- Cross member at the front end of a bale wrapper's turning table. It carries the front bearings of two bale drums.
- Datum: the table's front end face for depth, the top of its two long tubes for height, the table's middle for width.
- The tubes are 100 mm wide, centred 175 mm to each side, and end at the datum face. The member lies across them.
- Two bearing plates, 8 mm thick, stand on the member 78 mm up, 13 to 21 mm behind the datum face. Their feet are 140 mm wide, centred 411 mm to each side.
- A 50 mm square upright socket for a side wheel is fixed to the middle of the front face.
- The drums turn from 73 mm behind the datum face.
- A separate 5 mm plate is welded in between the member's flanges, 36 to 41 mm behind the datum face. It closes the member to a box and stops 10 mm short of its ends.
- Load: 4.7 kN on one bearing, 407 mm out, when a bale rolls off.
- Outdoors; 300 a year.

The bearing stands 182 mm outside its tube, so the member is a short cantilever at each end: 4.7 kN × 182 mm = 0.86 kNm. A channel 78 mm high in 5 mm sheet has about 23,000 mm³, which gives 37 MPa.

The load also twists the member. The bearing sits on the inner face of its plate, with its middle about 39 mm behind the datum face, while the open channel's shear centre lies about 21 mm in front of it: 4.7 kN × 60 mm = 0.28 kNm. In the open channel that is about 180 MPa of shear, and S235 yields at about 136 MPa. So the closing plate must be welded in along both flanges before the member carries a bale. The box encloses about 2,600 mm², which brings the shear down to about 11 MPa. With the plate, S235 is ample.

I fold it from one laser-cut blank, with inside radii of 5 mm, then weld and paint it. The web faces forward and gives the wheel socket a flat seat. The flanges point inward and are 60 mm deep, so the bearing plates stand on flat steel with room for welds, and 13 mm stays free to the drums.

The top is 968 mm long and just covers the plates' feet. The lower flange ends at 380 mm from the middle, and from there the web's edge slopes up to the tips. Bending dies away toward the bearing, so depth isn't needed there. The slope costs nothing, since it is cut in the flat blank.

The part in CadQuery (millimetres):

```python
"""Front member."""

import cadquery as cq

SIDES = (-1, 1)  # the member's two ends
TABLE_TUBE = (100, 40, 4)
LIGHT = 5
TABLE_Z = 100
TUBE_TOP = TABLE_Z + TABLE_TUBE[1]
END_TOP = 218
END_FLANGE = 60
END_HALF = (380, 484)

t, h = LIGHT, END_TOP - TUBE_TOP
length = 2 * END_HALF[1]
trim = [(END_HALF[0], -1), (END_HALF[0], 2 * t), (END_HALF[1], h - 2 * t), (END_HALF[1], -1)]

inside = (
    cq.Workplane("XY")
    .box(END_FLANGE, length, h - 2 * t, centered=(False, True, False))
    .edges("|Y and <X")
    .fillet(t)
    .translate((t, 0, t))
)

result = (
    cq.Workplane("XY")
    .box(END_FLANGE, length, h, centered=(False, True, False))
    .edges("|Y and <X")
    .fillet(2 * t)
    .cut(inside)
)

for s in SIDES:
    corner = (
        cq.Workplane("YZ")
        .polyline([(s * y, z) for y, z in trim])
        .close()
        .extrude(2 * END_FLANGE, both=True)
    )
    result = result.cut(corner)
```
